- Holds the rating plate of a refuse grab where a person standing beside it can read it. One per grab, 30 a year.
- The rating plate is 70 × 120 mm, upright, and needs a flat seat.
- Behind it is the oil tank, a vertical steel cylinder of 305 mm radius with a 15 mm wall. It must not be drilled.
- Above, the deck's underside is 273 mm over the tank floor, and the deck's edge is 405 mm from the tank's axis. Stay inside that edge.
- Below, the tank floor juts out to 410 mm from the axis. On either side a tine's ear is welded to the tank from floor to deck; the two are 133 mm apart at the shell and further apart outward.
- Wet refuse falls past and must not collect behind the plate. Scrap knocks against it; there is no other load.

The seat has to stand almost 100 mm off a round tank that may only be welded to. One strip of 6 mm S355, laser-cut and folded to a U, does this without any joint of its own.

The face lies 398 mm from the tank's axis, 7 mm inside the deck's edge, which takes the first knocks from above. The U is 116 mm wide over its legs. With an outer bend radius of 20 mm, 76 mm stays flat for the 70 mm plate. The height of 134 mm leaves 7 mm above and below it.

The legs are 97.5 mm deep, so their inner edges meet the shell and a weld along each one holds the bracket. The ears leave less than 9 mm outside each leg, so both welds are laid inside the U, before the deck goes on. Top and bottom stay open: the lower edge stands 102 mm over the tank floor and the upper one 37 mm under the deck, so water and dirt fall through and can leave over the floor's rim. There are no holes; the rating plate can be bonded on.

CAD program (build123d, mm):

```python
"""Plate bracket. x = 0 is its outer face, BRACKET_P from the tank's axis, x outward; z = 0 is its lower edge, 102 mm over the tank floor."""

from build123d import *

TANK_D = 610
BRACKET_W, BRACKET_H, BRACKET_T, BRACKET_BEND = 116, 134, 6, 14  # carries the rating plate
BRACKET_P = 398
CUT = Mode.SUBTRACT

depth = BRACKET_P - ((TANK_D / 2) ** 2 - (BRACKET_W / 2 - BRACKET_T) ** 2) ** 0.5
with BuildPart() as bracket:
    with BuildSketch():
        RectangleRounded(2 * depth, BRACKET_W, BRACKET_BEND + BRACKET_T, align=(Align.MAX, Align.CENTER))
        with Locations((-BRACKET_T, 0)):
            RectangleRounded(2 * depth, BRACKET_W - 2 * BRACKET_T, BRACKET_BEND, align=(Align.MAX, Align.CENTER), mode=CUT)
        split(bisect_by=Plane.YZ.offset(-depth))
    extrude(amount=BRACKET_H)

result = bracket.part
```
